The heavy glass pane of an oven door floats on two sprung mounts, at top and bottom. Each mount needs a solid backing behind the door's 1 mm inner panel, which is too thin for threads. That makes 4,000 a year.

Datum: the panel's back face, on the spring's axis; depth counts into the door.
- Two M6 screws, 20 to either side of the axis, hold the mount from the front. Their tips reach 9.4 deep.
- A coil spring, 9.6 across, stands between them and pushes the pane forward with 54 to 140 N. Its foot must rest 13.5 deep.
- The backing passes an opening of 63 × 18 in the door's frame.
- The door's outer skin lies 21 deep; stay 3 clear of it.

The place is dry and warm. The panel is painted steel.

One bar can carry both threads and the spring. I saw it from 15 mm square bar, 59 long, so it passes the opening with 2 at each end and 1.5 at each side.

The spring's pocket is 10 across, which guides a spring of 9.6, and 13.5 deep. The bar's 15 leaves a floor of 1.5 under it, and 6 to the door's skin. At the sides 2.5 of wall remains.

The two M6 threads go right through, 40 apart. Through holes are easier to tap than blind ones, and the screws engage over about 9, one and a half times their diameter. All three holes have a small chamfer.

Pocket and threads are cut from the same face in one set-up, so the mount's slot stands in line with the spring. Mild steel S235 welds well to the panel, and both are painted together.

CAD program (CadQuery, mm):

```python
"""Mount bar."""

import cadquery as cq

M6 = 6
EDGE = 0.5
DOOR_T = 22
PANE_Z = 37
MOUNT_L = 59
MOUNT_W = 15
MOUNT_SPAN = 40
TRUNNION_D = 10
PLUNGER_H = 4
SPRING_BORE = 10
BAR_T = 15
SPRING_FITTED = 19.5
PLUNGER_Z = PANE_Z - TRUNNION_D / 2 - PLUNGER_H
SPRING_Z = PLUNGER_Z - SPRING_FITTED

bar = (
    cq.Workplane("XY", origin=(0, 0, -BAR_T))
    .box(MOUNT_L, MOUNT_W, BAR_T, centered=(True, True, False))
    .faces(">Z")
    .workplane()
    .pushPoints([(-MOUNT_SPAN / 2, 0), (MOUNT_SPAN / 2, 0)])
    .hole(M6)
    .faces(">Z")
    .workplane()
    .hole(SPRING_BORE, DOOR_T - SPRING_Z)
    .faces(">Z")
    .edges("%CIRCLE")
    .chamfer(EDGE)
)

result = bar
```
